A pressurised cartridge holder stands upright on a moving head, and this piece is its foot. Datum: the holder's axis and the plane on which it stands.

The holder is 57 mm across and has a spigot below, 25.9 mm in diameter and 12 mm long. A hose fitting screws into the spigot's end, so that must stay open from below. Behind stands a flat bar, its face 37 mm from the axis and its lower end 12 mm below the datum. The bar passes M4 screws 18 mm either side of the axis, 6 mm down.

Take 50 N downward on the axis. The holder must not turn when its cap is screwed by hand, say with 3 N m, but it has to lift out for cleaning. Glue gets on everything, and customers see this part. 300 a year.

A plain ring on a block does the job: 48 mm wide, 59 mm deep and 12 mm thick, as thick as the spigot is long. The 26 mm bore goes right through, so the hose fitting stays free. A 0.5 mm lead-in helps the spigot find it.

Threaded M4 holes from both sides, at mid-thickness, take screws that pinch the spigot. The 11 mm side walls give them ample thread. At 1 N m each screw presses with about 1,250 N. With friction of 0.2 at 13 mm radius, the two hold 6.5 N m against the 3 N m of the cap. Loosening one frees the spigot.

Two more M4 threads, 10 mm deep, face the bar. The load tips the block about its lower edge: 50 x 37 / 6 = 308 N, shared by two screws.

It is milled and bored from 6061, tapped in a jig and anodised gold, which wipes clean.

The part in build123d (millimetres):

```python
"""Holder seat."""

from functools import cache
from build123d import *

PITCH = {3: 0.5, 4: 0.7, 5: 0.8, 6: 1.0, 8: 1.25}
LEAD_IN = 0.5
WEB = 6
COVER_H = 38
UPRIGHT_Y = 360
BEAM_Y = UPRIGHT_Y + COVER_H
HORN_H = 54
Z_SEAT_Y = BEAM_Y - HORN_H - WEB
RIB_H = 43
PLATE_T = 8
PLATE_Y = Z_SEAT_Y - RIB_H - PLATE_T
HOLDER_Y = 238
STRAP_T = 12
RING_T = 12
RING_SCREW_PITCH = 36
SEAT_W = 48
SEAT_FRONT = 22
SPIGOT_D = 26
HOLDER_BACK = PLATE_Y - STRAP_T - HOLDER_Y
ADD = Mode.ADD
CUT = Mode.SUBTRACT
PX = (1, 0, 0)
PY = (0, 1, 0)
NY = (0, -1, 0)
PZ = (0, 0, 1)
NZ = (0, 0, -1)
ORIGIN = (0, 0, 0)
FOOTED = (Align.CENTER, Align.CENTER, Align.MIN)


def span(width, middle=0):
    return middle - width / 2, middle + width / 2


def mirrored(half):
    return [*half, *((-u, *rest) for u, *rest in reversed(half))]


def outline(plane, corners):
    """A sketch through corners (u, v) or (u, v, radius)."""
    with BuildSketch(plane) as sketch:
        Polygon(*[c[:2] for c in corners], align=None)
        for u, v, radius in (c for c in corners if len(c) > 2 and c[2]):
            fillet(sketch.vertices().sort_by_distance((u, v, 0))[0], radius)
    return sketch.sketch


def prism(axis, corners, ends, mode=ADD):
    """Extrudes an outline along X (corners are y, z), Y (x, z) or Z (x, y)."""
    plane, way = {"X": (Plane.YZ.offset(ends[0]), PX), "Y": (Plane.XZ.offset(-ends[0]), PY), "Z": (Plane.XY.offset(ends[0]), PZ)}[axis]
    extrude(outline(plane, corners), ends[1] - ends[0], dir=way, mode=mode)


def boss(spots, way, d, length, mode=ADD):
    with Locations(*[Plane(spot, z_dir=way) for spot in spots]):
        Cylinder(d / 2, length, align=FOOTED, mode=mode)


def drill(spots, way, d, depth):
    boss(spots, way, d, depth, CUT)


def tap(spots, way, size, depth):
    """A blind thread, its core drilled three pitches deeper."""
    drill(spots, way, size, depth)
    drill(spots, way, size - PITCH[size], depth + 3 * PITCH[size])


def lead_in(spots, way, d, size=LEAD_IN):
    with Locations(*[Plane(spot, z_dir=way) for spot in spots]):
        Cone(d / 2 + size, d / 2, size, align=FOOTED, mode=CUT)


def seat(spots, way, d, depth):
    drill(spots, way, d, depth)
    lead_in(spots, way, d)


@cache
def make_holder_seat():
    with BuildPart() as part:
        prism("Z", mirrored([(SEAT_W / 2, -SEAT_FRONT, 5), (SEAT_W / 2, HOLDER_BACK)]), (-RING_T, 0))
        seat([ORIGIN], NZ, SPIGOT_D, RING_T)
        drill([(-SEAT_W / 2, 0, -RING_T / 2)], PX, 4, SEAT_W)
        tap([(x, HOLDER_BACK, -RING_T / 2) for x in span(RING_SCREW_PITCH)], NY, 4, 10)
    return part.part


result = make_holder_seat()
```
